In the drone's round pod, a bulkhead behind the battery backs the battery and carries the power board. Datum is the pod's axis.

The bulkhead is bonded against a ring of 47.5 inside radius, ahead of it, and stands on a ledge 42 below the axis. It goes in from the rear, through an opening 91.4 wide, rounded to radius 52.2 and with its floor 42.7 below the axis.

In front, foam pads 74 x 62 with a 36 mm hole are taped flat to it. The 2.45 kg battery pushes on them with about 120 N in a hard throw. Behind, a 76 x 64 board stands on 4 mm spacers, on M3 screws in a 66 x 54 grid, the longer side across.

A 21 mm wide socket hangs from the top of the pod to 46 above the axis. Two 5 mm leads pass below, centred 44 under the axis and 11 apart. 40 a year.

A flat plate with holes does all of this, so I cut it by laser from 3 mm birch plywood, which is light and bonds well to the ring and ledge.

The outline is a circle of radius 51.5, cut to 90 wide and to 42 below the axis. It passes the rear opening with 0.7 all round, still overlaps the ring by 4 where the two meet, and stands on the ledge.

A notch 36 wide in the top edge reaches down to 38 above the axis and clears the hanging socket by 8. A matching notch below rises to 38 under the axis, over the two leads. The 36 mm hole in the middle lines up with that in the pads.

Four 3.4 holes on the 66 x 54 grid take the board's screws. They are countersunk to 6.72 from the front, so that the heads lie flush and the pads can be taped flat over them. The countersinking is done in a jig after cutting.

CAD program (FreeCAD, mm):

```python
"""Battery frame."""

import FreeCAD as App
import Part
from FreeCAD import Vector

SIDES = (1, -1)  # left, right
PLY = 3
CLEAR_M3 = 3.4
POD_R = 60
SUNK_HEAD = 6.72
BATTERY_FRAME = (51.5, 45, -42)  # radius, half width, foot
POWER_HOLES = (66, 54)
X = Vector(1, 0, 0)


def grid(size, middle=(0, 0)):
    return [(middle[0] + i * size[0] / 2, middle[1] + j * size[1] / 2) for i in SIDES for j in SIDES]


def battery_frame_outline():
    radius, half, foot = BATTERY_FRAME
    disc = Part.makeCylinder(radius, PLY, Vector(-PLY / 2, 0, 0), X)
    limits = Part.makeBox(PLY, 2 * half, POD_R - foot, Vector(-PLY / 2, -half, foot))
    return disc.common(limits)


def battery_frame_blank():
    cuts = []
    for side in SIDES:
        window = Part.makeBox(PLY, 36, 24, Vector(-PLY / 2, -36 / 2, side * 50 - 24 / 2))
        corners = [e for e in window.Edges if e.BoundBox.XLength > PLY / 2]
        cuts.append(window.makeFillet(3, corners))
    for y, z in grid(POWER_HOLES):
        cuts.append(Part.makeCylinder(CLEAR_M3 / 2, PLY, Vector(-PLY / 2, y, z), X))
    cuts.append(Part.makeCylinder(36 / 2, PLY, Vector(-PLY / 2, 0, 0), X))
    return battery_frame_outline().cut(cuts)


frame = battery_frame_blank()
for y, z in grid(POWER_HOLES):
    frame = frame.cut(Part.makeCone(SUNK_HEAD / 2, 0, SUNK_HEAD / 2, Vector(PLY / 2, y, z), -X))

result = frame.removeSplitter()
Part.show(result)
```
